- Cools the motor of a hand-held polisher: draws air forward through the motor and pushes it on towards the gear head.
- Runs at 19,700 rpm on the motor's shaft, for 50 hours in all.
- Datum: rear face of the front bearing, distances rearward.
- Shaft: 15 mm, with a flat 6.5 mm from the axis, from 0 to 17 mm; there it steps up to 18 mm.
- Room: 63.9 mm across, from 2.5 to 18 mm. Nearer the bearing only a 25.6 mm opening is free.
- Air comes in from behind through a 44 mm hole. It leaves in front through slots above and below, 22.7 to 31.2 mm from the axis.
- The part must not creep along the shaft either way. Only the bearing's inner ring, 18.4 mm across, may be touched.
- Warm air with carbon dust.
- 60,000 a year.

At 19,700 rpm a light part is an easy one to hold together, so it is moulded in PA6-GF30 with all its blades along the pull.

Eighteen straight blades, 59 mm across the tips and 11 mm deep, leave about 2.4 mm to the wall. They are rooted in the 21 mm hub, not just on the disc. The pull at the root is about ρω²(R² − r²)/2 = 1,360 × 2,063² × 0.00076 / 2, or 2.2 MPa.

The disc lies on the bearing side and is only 50 mm across. Air enters behind it, is thrown outwards, and turns forward round its edge to the slots.

The bore is 0.08 mm tight, but only over the last 5 mm, which keeps the pressing force down. The flat carries the torque.

An 18.2 mm nose runs forward to 0.3 mm from the bearing's inner ring. With the shaft's step behind, the fan has nowhere to creep.

CAD program (CadQuery, mm):

```python
"""Fan. Z runs rearward along the shaft from the disc's front face, which lies 5 mm behind the front bearing's rear face. FAN_X and FRONT_BEARING_X count from the polisher's spindle axis."""

import math
import cadquery as cq

DRAFT = 0.7
FRONT_BEARING = (12, 32, 10)
FRONT_BEARING_X = 35
SHAFT_D = 15
SHAFT_FLAT = 6.5
FAN_X = 50
FAN_D = 59
FAN_W = 12
FAN_BLADES = 18
FAN_NOSE = FAN_X - FRONT_BEARING_X - FRONT_BEARING[2] - 0.3


def post(d, length, at, way, draft=DRAFT):
    """A round boss or core pin, d across at its start, that narrows by the draft."""
    return cq.Workplane(obj=cq.Solid.makeCone(d / 2, d / 2 - length * math.tan(math.radians(draft)), length, cq.Vector(*at), cq.Vector(*way)))


blades = (
    cq.Workplane("XY")
    .polarArray(SHAFT_D / 2 + 2, 0, 360, FAN_BLADES)  # the blades are rooted in the hub
    .rect((FAN_D - SHAFT_D) / 2 - 2, 1.6, centered=(False, True))
    .extrude(FAN_W - 1, taper=DRAFT)
)

bore_r = SHAFT_D / 2 - 0.04
flat_x = math.sqrt(bore_r**2 - SHAFT_FLAT**2)
bore = (
    cq.Workplane("XY")
    .moveTo(-flat_x, SHAFT_FLAT)
    .threePointArc((0, -bore_r), (flat_x, SHAFT_FLAT))
    .close()
    .extrude(FAN_W)
)

result = (
    cq.Workplane("XY")
    .circle(FAN_D / 2 - 4.5)
    .extrude(1.8)
    .union(post(SHAFT_D + 6, FAN_W, (0, 0, 0), (0, 0, 1)))
    .union(blades)
    .cut(bore)
    .union(post(SHAFT_D + 3.2, FAN_NOSE, (0, 0, 0), (0, 0, -1)))  # the front bearing's inner ring keeps the fan from creeping forward
    .cut(post(SHAFT_D + 0.5, FAN_NOSE + FAN_W - 5, (0, 0, -FAN_NOSE), (0, 0, 1)))  # relief; only the last 5 mm grip
)
```
